This part seals the removable lid of an electronics hull that must survive shallow flooding to IP67.

Dimensions are from the lid's centre:
- Lid 460 x 1008 mm. The hull's flat rim is 25 mm wide, all round, flush with the lid's edge.
- Two rows of 11 screws at x = ±215, pitch 97.8 mm. Two rows of four at y = ±489, at x = ±43 and ±129.
- Every screw passes through a steel ring of 10 mm outside diameter and 2 mm height, which sets the gap between lid and rim.
- The lid is opened for service and must seal again.
- Mud, rain and hose water outside.
- 60 a year, with no tooling for a single size.

With the gap fixed at 2 mm, the seal's free thickness decides its pressure. A 3 mm sheet of closed-cell EPDM foam is squeezed by a third. That takes up small waves in a welded rim without bowing the lid between screws, and closed cells don't soak up water.

The frame is cut in one piece, so there are no corner joints to leak. It measures 458 x 1006 mm outside, 1 mm inside the lid's edge, and its band is 24 mm wide. The 10 mm holes fit round the steel rings and keep them in place while the lid goes on. Outside each hole 9 mm of unbroken foam remains, and 5 mm inside it. Water that runs down past a screw meets only those 5 mm, the seal's narrowest place.

Laser cutting follows the outline and all 30 holes directly from the drawing and needs no die.

The model, in FreeCAD:

```python
"""Deck gasket."""

import FreeCAD as App
import Part
from FreeCAD import Vector

HULL_X = 230
WALL = 5
INSIDE_X = HULL_X - WALL
NOSE_Y = -506
TAIL_Y = 502
RAIL_W = 20
RAIL_X = INSIDE_X - RAIL_W / 2
HULL_LENGTH = TAIL_Y - NOSE_Y
SIDE_RAIL_LENGTH, CROSS_RAIL_LENGTH = HULL_LENGTH - 2 * WALL, 2 * (INSIDE_X - RAIL_W)
RAIL_Y = (SIDE_RAIL_LENGTH - RAIL_W) / 2
SIDE_RAIL_HOLES = [k * RAIL_Y / 5 for k in range(-5, 6)]
CROSS_RAIL_HOLES = [k * RAIL_X / 5 for k in (-3, -1, 1, 3)]
DECK_R = 4
GASKET_T, DECK_SPACER = 3, (6.4, 10, 2)  # the screws clamp on steel rings, which leave the foam squeezed by a third
DECK_HOLES = ([(way * RAIL_X, y) for way in (-1, 1) for y in SIDE_RAIL_HOLES]
              + [(x, way * RAIL_Y) for way in (-1, 1) for x in CROSS_RAIL_HOLES])  # flush black screws


def rounded_plate(width, length):
    plate = Part.makeBox(width, length, GASKET_T, Vector(-width / 2, -length / 2, 0))
    corners = [e for e in plate.Edges if abs(e.CenterOfMass.z - GASKET_T / 2) < 0.01]
    return plate.makeFillet(DECK_R, corners)


gasket = rounded_plate(2 * HULL_X - 2, HULL_LENGTH - 2)
gasket = gasket.cut(rounded_plate(CROSS_RAIL_LENGTH, SIDE_RAIL_LENGTH - 2 * RAIL_W))
gasket = gasket.cut([Part.makeCylinder(DECK_SPACER[1] / 2, GASKET_T, Vector(x, y, 0)) for x, y in DECK_HOLES])

result = gasket
Part.show(result)
```
